Between a robot's elbow reducer and its motor we need a housing that holds both on one axis and keeps the grease in. Datum: the reducer's mounting face, z toward the motor.

- Reducer: flange 140 mm across, twelve M6 clearance holes on a 127 mm circle from 15°; spigot 102 mm, 12 mm high. An O-ring in its mounting face, 106 × 2 mm, seals against the housing. Its gears sweep a radius of 46 mm up to z 24.
- Forearm: face at z 5, tapped to the same twelve holes; bore 112 mm, with a 12 mm hole through its wall to the grease outlet.
- Motor: face at z 60, pilot 70 × 3 mm, four M6 on 90 mm at 45°.
- Input gear: hub 30 mm across from z 23 to 54, sealed by a 30 × 47 × 7 lip seal.
- Grease outlet: radial, at 210° and z 20, for an M8 × 1 plug.
- 412 N m peak passes from reducer to forearm, 7.2 N m from the motor.
- 300 a year.

Everything here lies on one axis, so the piece is turned from 6061 bar. The seats for seal and motor are turned in one chucking with the body's outside. Soft jaws bored to that outside then hold the piece for the reducer's seat, which lies on the other side, so that all three come out concentric.

Its flange is 5 mm thick and fills the space between reducer and forearm. The twelve screws pass through it and clamp all three. At 16 kN each and a friction of 0.15 they hold 12 × 16 × 0.15 × 63.5 mm = 1,800 N m, so the aluminium is only squeezed and the 412 N m pass by friction.

Behind the flange the body is 111.8 mm across, 0.2 mm under the forearm's bore. The gear room is 95 mm across and ends at z 27, clear of the gears and their shafts. That leaves a wall of 8.4 mm for the M8 × 1 outlet, which lies midway between two screws.

A partition with a 34 mm hole separates grease from motor, with the seal's seat on its motor side. The 70 mm motor pilot leaves a thick ring for the four M6 threads, 13.5 mm deep.

The model, in FreeCAD:

```python
"""Elbow adapter."""

import math
import FreeCAD as App
import Part
from FreeCAD import Vector

SEAM_Y = -67  # the forearm's face. All Y values are places along this axis in the robot, where the reducer's mounting face, z = 0 here, lies at -72
PLAY = 0.04
WIDE_PLAY = 0.14  # of the large pilots, whose seats are milled in the castings
LEAD = 0.5  # lead-in chamfer
DRILL_POINT = 140
PITCH = {2.5: 0.45, 3: 0.5, 4: 0.7, 5: 0.8, 6: 1, 8: 1.25, 10: 1.5, 12: 1.75, 14: 2}
CLEAR = {2.5: 2.9, 3: 3.4, 4: 4.5, 5: 5.5, 6: 6.6, 8: 9, 10: 11, 14: 15.5, 16: 18}
UP = Vector(0, 0, 1)


def broken(points):
    """A polygon's corners; one given as (x, y, size) is chamfered."""
    out = []
    for before, p, after in zip([points[-1], *points], points, [*points[1:], points[0]]):
        if len(p) == 2:
            out.append(p)
        else:
            out += [tuple(p[i] + p[2] * (q[i] - p[i]) / math.dist(p[:2], q[:2]) for i in (0, 1)) for q in (before, after)]
    return out


def polar(radius, angle):
    return radius * math.cos(math.radians(angle)), radius * math.sin(math.radians(angle))


def ring(diameter, count, start=0):
    return [polar(diameter / 2, start + 360 * k / count) for k in range(count)]


def at_z(z, points):
    return [Vector(x, y, z) for x, y in points]


def turned(points):
    """A piece revolved about Z from its half section (r, z), with its chamfers."""
    corners = [Vector(r, 0, z) for r, z in broken(points)]
    face = Part.Face(Part.makePolygon(corners + corners[:1]))
    piece = face.revolve(Vector(0, 0, 0), UP, 360)
    if piece.Volume < 0:
        piece.reverse()
    return piece


def tapped(d, depth):
    """The cutter of a blind tapped hole, with its mouth on z = 0 and facing up."""
    r, tip = d / 2, (d - PITCH[d]) / 2
    drill_depth = depth + 3 * PITCH[d]  # of the drill's full diameter
    point = tip / math.tan(math.radians(DRILL_POINT / 2))
    return turned([(0, 0), (r, 0), (r, -depth), (tip, -depth), (tip, -drill_depth), (0, -drill_depth - point)])


class J3_RV:
    """A two-stage cycloidal reducer: output face on z = 0, spur gears at the top. Pairs are (diameter, z at which it ends)."""

    flange = (140, 38)
    spigot = (102, 50)
    bolt_circle = 127
    bolts = 12
    bolt = 6
    crank_circle = 52
    sun = 13
    gear_width = 7
    gear_z = spigot[1] + 3


class ELBOW_SERVO:
    """An AC servo motor. pilot: (size, length)."""

    pilot = (70, 3)
    bolt_circle = 90
    bolt = 6


VENT_PLUG = (8, 1, 8)
J3_VENT = 150
VENT_Y = -52
J3_OUT_Y = -110
J3_MOTOR_Y, J3_ADAPTER_D, J3_SEAL = -12, 112, (30, 47, 7)

# A cup on the reducer's flange, at z = 0, that holds a motor on the reducer's axis and carries the lip seal.
y = J3_OUT_Y + J3_RV.flange[1]
flange = SEAM_Y - y
height = J3_MOTOR_Y - y
seal_z = J3_RV.gear_z - J3_RV.flange[1] + J3_RV.gear_width + 9
room = J3_RV.crank_circle - J3_RV.sun / 2 + 2
deep = J3_RV.spigot[1] - J3_RV.flange[1] + 1

holes = [
    Part.makeCylinder(CLEAR[J3_RV.bolt] / 2, flange, p, UP)
    for p in at_z(0, ring(J3_RV.bolt_circle, J3_RV.bolts, 180 / J3_RV.bolts))
]

tap = tapped(ELBOW_SERVO.bolt, 2.25 * ELBOW_SERVO.bolt)
taps = [tap.translated(p) for p in at_z(height, ring(ELBOW_SERVO.bolt_circle, 4, 45))]

# The plug's thread, through the side of the gear room.
outside_r = J3_ADAPTER_D / 2
vent = Part.makeCylinder(
    VENT_PLUG[0] / 2,
    outside_r - room + 0.5,
    Vector(*polar(outside_r, -J3_VENT), VENT_Y - y),
    Vector(*polar(-1, -J3_VENT), 0),
)

seat, pilot = (J3_ADAPTER_D - WIDE_PLAY - PLAY) / 2, ELBOW_SERVO.pilot[0] / 2
spigot = J3_RV.spigot[0] / 2
shaft, seal, floor = J3_SEAL[0] / 2 + 2, J3_SEAL[1] / 2, seal_z + J3_SEAL[2] + 1
outside = [
    (J3_RV.flange[0] / 2, 0, LEAD),
    (J3_RV.flange[0] / 2, flange, LEAD),
    (seat, flange),
    (seat, flange + 22),
    (seat - 0.5, flange + 24),
    (seat - 0.5, height, LEAD),
]
motor_side = [(pilot, height, LEAD), (pilot, floor, 2), (seal, floor, LEAD), (seal, seal_z), (shaft, seal_z)]
gear_side = [(shaft, seal_z - 4), (room, seal_z - 4, 1), (room, deep), (spigot, deep), (spigot, 0, LEAD)]

result = turned(outside + motor_side + gear_side).cut(holes + taps + [vent])
Part.show(result)
```
